Each joint of a swimming vehicle's tail turns on a driven shaft above and on this pin below. Depths count from the underside of the upper housing's lid, in mm.

- The lid is aluminium and keeps water out. It has a blind hole, 12 H7 and 5.5 deep, with only 1.5 of metal left behind it. Its screws bond it to a zinc anode.
- The arm below carries a plastic bush of 10 bore. The bush's flange, 18 across and 1 thick, lies against the lid, and the bush ends 7 below it.
- A cover closes the space 9 below the lid.
- Sideways load: 250 N, when the tail hangs in air. In water the joint swings up to ±39°, at 0.6 Hz when cruising.
- It lies in sea water all its life and must not drop out.
- 60 a year.

The lid may not be pierced, so no screw can hold the pin from behind. I press it in: a 12.04 mm head in the 12 mm hole. It is turned from 316, which suits the sea water and the plastic bush. Against 316 the aluminium lid would corrode in sea water, so the lid depends on its zinc anode, which must be renewed before it is used up.

A plain round head would shut air into the blind hole. About 5 mm of depth would be squeezed into the corner round the bevel, to over 200 bar if none escapes, which can bulge the 1.5 mm of metal or push the pin back. So the head has a flat 0.2 mm deep along its whole length, to let the air out. Jointing paste on the head's end follows the air, fills the flat and keeps sea water off the hole's floor.

Below the head the pin steps down to 9.95 mm and runs in the bush. The step lies 0.1 mm inside the lid, and the bush's flange covers it. If the press fit ever slackens, the 12 mm head can't pass the 10 mm bore.

The tip reaches 8 mm below the lid. That is 1 mm beyond the bush, so the whole bush bears, and 1 mm short of the cover. Both ends are bevelled for entry.

The load acts about 3.5 mm from the lid: 250 × 3.5 = 0.9 N m, or 9 MPa in the pin. The bush sees 250 / (10 × 7) = 3.6 MPa.

The part in CadQuery (millimetres):

```python
"""Idler pin."""

import cadquery as cq

IDLER_D = 10
IDLER_SEAT = 12
AIR_FLAT = 0.2  # depth of the flat that lets the air out of the blind hole


def turned(profile):
    """Revolves corners (diameter, z) about z."""
    return (
        cq.Workplane("XZ")
        .polyline([(d / 2, z) for d, z in profile])
        .close()
        .revolve(360, (0, 0), (0, 1))
    )


IDLER_PIN = [(IDLER_D - 1, -8), (IDLER_D - 0.05, -7.5), (IDLER_D - 0.05, 0.1), (IDLER_SEAT + 0.04, 0.1), (IDLER_SEAT + 0.04, 5), (IDLER_SEAT - 0.5, 5.5)]  # the bush's flange traps its shoulder

pin = turned([(0, IDLER_PIN[0][1]), *IDLER_PIN, (0, IDLER_PIN[-1][1])])
flat = (
    cq.Workplane("XY", origin=((IDLER_SEAT + 0.04) / 2 - AIR_FLAT, 0, 0))  # along the head only
    .box(1, IDLER_SEAT, 12, centered=(False, True, False))
)

result = pin.cut(flat)
```
